- Joins the removable front half of a drone's rotor boom to the rear half; 100 a year.
- Both halves are tubes 60 mm outside and 58 mm inside. Datum: the plane where they meet.
- The piece stays in the front tube and slides into the rear one by hand, without tools.
- In the rear tube a nut block, 20 mm wide and 8 mm deep, sits at the top from 79 mm behind the datum. A connector starts at 90 mm.
- A 26 mm connector with its carrier, and the motor cables, run through the middle.
- Draw latches on both sides screw on with M3, 20 and 32 mm ahead of the datum, through the tube wall.
- Load: up to 160 N of rotor thrust, 527 mm ahead of the datum. The rotor mustn't twist round the boom.

The joint must carry 160 N × 0.527 m = 84 N m and still slide apart by hand. It is a sleeve turned from aluminium tube, 57.7 mm outside, which leaves 0.15 mm all round for sliding and for the bond.

Forty-two millimetres are bonded into the front tube. Ninety reach into the rear one, up to the connector; a long engagement keeps the contact forces low. The leading end tapers to find the bore.

The bore is 52 mm, so connector, carrier and cables fit through. The wall is then 2.85 mm, enough for five turns of M3 thread for the latches. Bending stress is only 84,000 / 6,420 = 13 MPa.

A slot 20.4 mm wide and 13 mm long in the top of the rear end straddles the nut block. It sets the rotor upright and stops it turning, with no extra key.

The part in CadQuery (millimetres):

```python
"""Boom spigot. z runs aft from the plane where the tubes meet; the top of the boom faces -y."""

import cadquery as cq

BOOM_D = 60
BOOM_WALL = 1
SPIGOT_IN = 42
SPIGOT_OUT = 90
SPIGOT_BORE = 52
BOOM_LATCH_SCREWS = (-32, -20)
KEY_SLOT = (20.4, 13)

BOOM_BORE = BOOM_D / 2 - BOOM_WALL
SPIGOT_R = BOOM_BORE - 0.15
BOOM_SPIGOT = ((SPIGOT_BORE / 2, -SPIGOT_IN), (SPIGOT_R - 0.5, -SPIGOT_IN), (SPIGOT_R, 0.5 - SPIGOT_IN), (SPIGOT_R, SPIGOT_OUT - 3),
               (SPIGOT_R - 1, SPIGOT_OUT), (SPIGOT_BORE / 2, SPIGOT_OUT))

latch_screws = (
    cq.Workplane("YZ")
    .pushPoints([(0, z) for z in BOOM_LATCH_SCREWS])
    .circle(3 / 2)
    .extrude(BOOM_D, both=True)
)

# straddles the nut block in the rear tube, as a key
key_slot = (
    cq.Workplane("XY", origin=(0, -BOOM_D, SPIGOT_OUT - KEY_SLOT[1]))
    .box(KEY_SLOT[0], BOOM_D, KEY_SLOT[1], centered=(True, False, False))
)

result = (
    cq.Workplane("XZ")
    .polyline(BOOM_SPIGOT)
    .close()
    .revolve(360, (0, 0, 0), (0, 1, 0))
    .cut(latch_screws)
    .cut(key_slot)
)
```
